This is the floor of an 8.2 kg laboratory balance, and everything stands on it. Measure x rearward, y left from the centre line, z up from the lower rim.

- Plan, to match the hood: x −7 to 350, 230 wide. Chamber floor at z 36.
- M6 levelling screws: (336, 0), (18, ±94).
- Housing screws M4: x 210 and 300, y ±92. Post screws M3: (5.5, ±101).
- Glass doors, 3 mm thick, slide at y ±106.3 between x 6.5 and 334.5 and go in from behind.
- A 6 mm shaft enters from the left at x 192, z 9. It turns an eccentric lying between y 15 and −9 by half a turn. A 3 mm cross pin at y 11 stands out of the eccentric, to 17 mm from the shaft's axis; it lies level at both ends of the turn and swings below the shaft between them.
- The eccentric lifts an 8 mm rod at (192, 0) against an 11 mm spring, whose top bears at z 45.2.
- A brake lever below the floor pivots at (282, 0, 23.2); its pin rises at (94, 0).
- Transformer screws M4: x 240 and 300, y 52. Spirit level, 15 mm: (40, 70).

We build 2,000 a year.

So many bearings, bosses and tracks at fixed places suit one casting, and 2,000 a year justify a die. I choose aluminium A380 with 3 mm walls, a 4 mm floor and 1° of draft outside, painted.

The spring bears 9 mm above the chamber floor, so a turret rises there. It holds the spring in a recess and guides the rod in a reamed 8 mm bore at its top. Two blocks below the floor carry the shaft on either side of the eccentric, and two pegs stop its half turn. These bores are drilled after casting, because the shaft must run true through the side wall and both blocks.

The door tracks are 3.6 mm wide and 2 mm deep and run out at the rear edge, so the glass slides in from behind. Rails 5 mm high guide the doors when open. The foot bosses are tapped 21.5 mm deep to give the levelling screws their travel.

The part in CadQuery (millimetres):

```python
"""Base."""

from math import radians, tan
import cadquery as cq

FRONT_X, REAR_X, WIDTH, CORNER, WALL, DRAFT = -7, 350, 230, 16, 3, 1
DEPTH, MIDDLE = REAR_X - FRONT_X, ((FRONT_X + REAR_X) / 2, 0)
BASE_Z, BASE_H, FLOOR_T = 24, 36, 4
HOUSING_X = 172
RAIL_L, RAIL_H = 160, 5
TRACK_Y = 106.3
TRACK_W = 3.6
TRACK_D = 2
DOOR_X, DOOR_L, DOOR_TRAVEL, FELT_T, PEG_D = 6.5, 178, 150, 1, 3.5
PEGS = [(DOOR_X + DOOR_L + DOOR_TRAVEL + PEG_D / 2, y) for y in (-TRACK_Y, TRACK_Y)]  # pushed out, they let the doors slide out behind
POST_X = 5.5
POST_Y = 101
FEET = [(336, 0), (18, -94), (18, 94)]
HOUSING_SCREWS = [(x, y) for x in (210, 300) for y in (-92, 92)]
POST_SCREWS = [(POST_X, -POST_Y), (POST_X, POST_Y)]
LEVEL_AT = (40, 70)
PLATE_T = 3
PAN_X = 94
ROD_X = 192
ARREST_Z = 33
ECCENTRIC_L = 24
ECCENTRIC_Y = 15
RELEASED = 8.2
STOP_PIN_Y = 11
STOP_PIN_D = 3
TAPPET_H = 3
SPRING_L = 22
ROD_Z = ARREST_Z + RELEASED + TAPPET_H
BRAKE_PIVOT_X = 282
BRAKE_BOSS_R = 6
BRAKE_Z = ROD_Z + PLATE_T
TRANSFORMER_AT = (270, 52)
TRANSFORMER_SCREWS = [(TRANSFORMER_AT[0] + x, TRANSFORMER_AT[1]) for x in (-30, 30)]
UP = (0, 0, 1)
DOWN = (0, 0, -1)
RIGHT = (0, -1, 0)
LEAN = tan(radians(DRAFT))
PITCH = {3: 0.5, 4: 0.7, 5: 0.8, 6: 1, 12: 0.5}


def turned(*profile):
    """A round body from (radius, z) corners."""
    return cq.Workplane("XZ").polyline(profile).close().revolve(360, (0, 0, 0), (0, 1, 0))


def placed(body, points):
    """Copies of the body at the (x, y) points."""
    return cq.Workplane("XY").pushPoints(points).eachpoint(lambda loc: body.val().moved(loc), True)


def rounded(length, width, radius):
    return cq.Sketch().rect(length, width).vertices().fillet(radius)


def bore(at, along, d, depth, kind="drill"):  # kind: drill, ream or tap
    r = d / 2
    if kind == "tap":
        core, end = r - PITCH[d] / 2, depth + 3 * PITCH[d]
        wall = [(r, 0), (r, depth), (core, depth), (core, end), (0, end + 0.6 * core)]
    else:
        wall = [(r, 0), (r, depth), (0, depth + 0.6 * r)]
    return turned((0, 0), *wall).val().moved(cq.Plane(at, normal=along).location)


def drill(part, holes):
    """Cuts the holes, with their drill points, in the part."""
    for hole in holes:
        part = part.cut(bore(*hole))
    return part


def door_tracks():
    return (
        cq.Workplane("XY", origin=(DOOR_X - FELT_T + DEPTH / 2, 0, BASE_H))
        .pushPoints([(0, -TRACK_Y), (0, TRACK_Y)])
        .rect(DEPTH, TRACK_W)
        .extrude(-TRACK_D)
    )


FOOT_BOSS = 8
BASE_HOLES = [
    *[((x, y, FOOT_BOSS), UP, 6, 21.5, "tap") for x, y in FEET],
    *[((x, y, BASE_H), DOWN, 4.5, 5) for x, y in HOUSING_SCREWS],
    *[((x, y, BASE_H), DOWN, 3.4, 5) for x, y in POST_SCREWS],
    *[((x, y, BASE_H), DOWN, 4, 9, "tap") for x, y in TRANSFORMER_SCREWS],
    *[((x, y, BASE_H - TRACK_D), DOWN, PEG_D - 0.2, 3) for x, y in PEGS],
    ((PAN_X, 0, BASE_H), DOWN, 10, 5),
    ((BRAKE_PIVOT_X, 0, BRAKE_Z - BASE_Z), UP, 4, 8, "tap"),
    ((ROD_X, 0, BRAKE_Z + SPRING_L + 5 - BASE_Z), DOWN, 8, 6, "ream"),
    ((ROD_X, WIDTH / 2, ARREST_Z - BASE_Z), RIGHT, 6.1, 5),
    ((ROD_X, ECCENTRIC_Y + 5, ARREST_Z - BASE_Z), RIGHT, 6.1, ECCENTRIC_L + 11),
]


def base_casting():
    under, seat, stop = BASE_H - FLOOR_T, BRAKE_Z + SPRING_L - BASE_Z, ARREST_Z + STOP_PIN_D / 2 - BASE_Z
    base = (
        cq.Workplane("XY")
        .pushPoints([MIDDLE])
        .placeSketch(rounded(DEPTH, WIDTH, CORNER))
        .extrude(BASE_H, taper=DRAFT)
        .faces(">Z")
        .edges()
        .fillet(4)
    )
    rail = (  # guide the open doors
        cq.Workplane("XY", origin=(HOUSING_X + RAIL_L / 2, WIDTH / 2 - 30 * LEAN - 6.4 / 2, 30))
        .rect(RAIL_L, 6.4)
        .extrude(BASE_H + RAIL_H - 30, taper=DRAFT)
        .faces(">Z")
        .edges()
        .fillet(2.8)
    )
    base = base.union(rail).union(rail.mirror("XZ", (0, 0, 0)))
    hollow = (  # underside
        cq.Workplane("XY")
        .pushPoints([MIDDLE])
        .placeSketch(rounded(DEPTH - 2 * WALL, WIDTH - 2 * WALL, CORNER - WALL))
        .extrude(under, taper=1.7)
        .faces(">Z")
        .edges()
        .fillet(1.5)
    )
    base = base.cut(hollow)

    foot = turned((0, FOOT_BOSS), (6, FOOT_BOSS), (6.5, under - 0.8), (7.3, under), (0, under))
    base = base.union(placed(foot, FEET))
    screw_boss = turned((0, under - 3), (4.5, under - 3), (5, under), (0, under))
    base = base.union(placed(screw_boss, TRANSFORMER_SCREWS))
    fulcrum = turned(  # fulcrum of the brake arm
        (0, BRAKE_Z - BASE_Z), (BRAKE_BOSS_R, BRAKE_Z - BASE_Z), (BRAKE_BOSS_R + 0.3, under), (0, under)
    )
    base = base.union(placed(fulcrum, [(BRAKE_PIVOT_X, 0)]))
    bearings = (  # bearings of the arrest shaft
        cq.Workplane("XY", origin=(0, 0, under))
        .pushPoints([(ROD_X, ECCENTRIC_Y + 2.8), (ROD_X, ECCENTRIC_Y - ECCENTRIC_L - 2.8)])
        .placeSketch(rounded(15, 5.5, 2))
        .extrude(2.5 - under, taper=2)
    )
    base = base.union(bearings)
    shaft_stop = turned((0, stop), (2, stop), (3, under), (0, under))  # its stops
    base = base.union(placed(shaft_stop, [(ROD_X + x, STOP_PIN_Y) for x in (-14, 14)]))

    # spring seat and rod guide
    guide = turned((0, under), (10.5, under), (9, seat + 5), (0, seat + 5))
    pocket = turned((0, under), (6.9, under), (6, seat), (0, seat))
    base = base.union(placed(guide, [(ROD_X, 0)])).cut(placed(pocket, [(ROD_X, 0)]))

    base = base.cut(door_tracks())
    top = cq.Workplane("XY", origin=(0, 0, BASE_H))
    ring = top.pushPoints([(112, -34)]).circle(11.5).circle(10.3).extrude(-0.6)  # ring mark in the floor
    level = cq.Workplane("XY", origin=(*LEVEL_AT, BASE_H)).circle(7.7).extrude(-0.6)
    return base.cut(ring).cut(level)


result = drill(base_casting(), BASE_HOLES)
```
